When a wafer pod closes, its door lifts the cassette under the roof, and this piece must keep the cassette from hopping while the pod is carried. The cassette's top ends at 223.7 mm above the port and can be pressed at (±55, −70) and (0, −15) mm from the pod's centre. About 10 N in all is wanted, built up over the last 3 mm of travel. The roof offers three bosses with faces at 237 mm and blind holes, 4 mm wide and 10 mm deep, at (±75, −120) and (0, −70) mm. No metal, glue or coating may be used, since the piece faces the wafers. It is changed yearly and should not block the view. Yearly need: 10,000.

Three points and a soft force suggest three fingers in one flat moulding. Clear PC keeps the view and is springy enough.

The fingers are 12 mm wide and 3 mm thick and start from the middle boss, 55 mm from each pressing point. One finger gives 3 × 2350 × 27 / 55³ = 1.1 N/mm, so 3 mm of bend makes 3.4 N each and 10 N together. The stress at the root is about 190 / 18 = 10.5 MPa. PC will relax somewhat under that, which the yearly change allows for.

A small block under each fingertip reaches down to 220.7 mm, so the cassette meets it 3 mm before the end of its travel. Studs 3.7 mm thick go into the roof's holes. Three tapered crush ribs on each stand 0.2 mm proud of the hole at the root and hold it without screws.

The part in CadQuery (millimetres):

```python
"""Hold-down. Three spring fingers that press on the cassette's top, unbent in the empty pod; three studs with crush ribs hold them."""

import cadquery as cq

DRAFT, RIB_DRAFT = 1, 0.5
PLAY = 0.3  # of moulded running fits


def pair(x, y):
    return [(x, y), (-x, y)]


SEAT = 20.7  # the cassette stands so high over the port
CASSETTE_H = 203
PAD = 237  # inner end of the roof's bosses
STUDS, STUD_D, STUD_L = [*pair(75, -120), (0, -70)], 4, 9.5  # the hold-down's studs
HOLD_T, HOLD_W, FINGER_L, HOLD_SQUEEZE = 3, 12, 55, 3
CRUSH_D, CRUSH = 1.2, 0.2  # the ribs on its studs, and how far their roots stand over the hole

(stud_x, front), (_, middle), low = STUDS[0], STUDS[2], PAD - HOLD_T
tip = middle + FINGER_L
plan = cq.Workplane("XY", origin=(0, 0, low))

stem = (
    plan.moveTo(-HOLD_W / 2, front)
    .lineTo(HOLD_W / 2, front)
    .lineTo(HOLD_W / 2, tip)
    .threePointArc((0, tip + HOLD_W / 2), (-HOLD_W / 2, tip))
    .close()
    .extrude(HOLD_T)
)
spring = (
    plan.moveTo(0, front)
    .slot2D(2 * stud_x + HOLD_W, HOLD_W)
    .moveTo(0, middle)
    .slot2D(2 * FINGER_L + HOLD_W, HOLD_W)
    .extrude(HOLD_T)
    .union(stem)
    .edges("|Z")
    .filter(lambda e: 1 < abs(e.Center().x) < HOLD_W and e.Center().y < middle + HOLD_W)
    .fillet(5)
)

drop = SEAT + CASSETTE_H - HOLD_SQUEEZE - low
spring = (
    spring.union(plan.pushPoints(pair(FINGER_L, middle)).rect(2.4, 8).extrude(drop, taper=DRAFT))
    .union(plan.moveTo(0, tip).rect(8, 2.4).extrude(drop, taper=DRAFT))
    .faces("<Z")
    .edges()
    .filter(lambda e: e.Length() > 5)
    .fillet(0.8)
)

for x, y in STUDS:
    base = cq.Workplane("XY", origin=(x, y, PAD))
    stud = base.circle((STUD_D - PLAY) / 2).extrude(STUD_L, taper=RIB_DRAFT)
    ribs = (
        base.polarArray((STUD_D - CRUSH_D) / 2 + CRUSH, 0, 360, 3)
        .circle(CRUSH_D / 2)
        .extrude(STUD_L - 1, taper=2)
    )
    spring = spring.union(stud).union(ribs)

result = spring
```
